The bridge of our gantry is a steel plate, 2,090 x 230 x 12.7 mm, resting on supports 935 mm either side of its middle. About 140 kg hangs from it near the middle, and alone it is far too limp. Design the stiffener along its rear edge.

It is to work with the rear half of the plate and carry half the load, 685 N, with no more than 1.5 mm of sag. Short cross members, 38.1 mm square, butt against its front face at -935, -300, 300, 840 and 935 mm from the middle, standing on the plate. Both ends get welded closures 3 mm thick, level with the plate's ends. It moves with the bridge, so weight counts. Ten a year.

Half the plate alone would sag 23 mm, so the stiffener has to put steel well above it. A square tube does that with little weight. It also resists twisting, and its flat side takes the cross members. I choose S235 tube, 38.1 x 38.1 x 6.35 mm, the height of those members, sawn to length and welded on flush with the plate's edge.

Together with 115 mm of plate it has I = 0.455 x 10⁶ mm⁴. The sag is 685 x 1,870³ / (48 x 205,000 x 0.455 x 10⁶) = 1.0 mm.

The length is 2,083.9 mm, which leaves 3 mm at each end for the closures. They seal the tube, so a 4.5 mm vent at mid-length lets the air out while it is welded. It is in the rear face, which nothing covers.

The model, in CadQuery:

```python
"""Rear rib."""

import cadquery as cq

T3 = 3.04
TUBE_CORNER = 1.5  # outer radius, in walls
BRIDGE = (2090, 230)
RIB_TUBE = (38.1, 38.1, 6.35)


def tube(section, length):
    """Rectangular tube along x."""
    width, height, wall = section
    bore = (
        cq.Workplane("XY")
        .box(length, width - 2 * wall, height - 2 * wall)
        .edges("|X")
        .fillet((TUBE_CORNER - 1) * wall)
    )
    return (
        cq.Workplane("XY")
        .box(length, width, height)
        .edges("|X")
        .fillet(TUBE_CORNER * wall)
        .cut(bore)
    )


vent = cq.Workplane("XZ").circle(4.5 / 2).extrude(-RIB_TUBE[0])
rib = tube(RIB_TUBE, BRIDGE[0] - 2 * T3).cut(vent)

result = rib
```
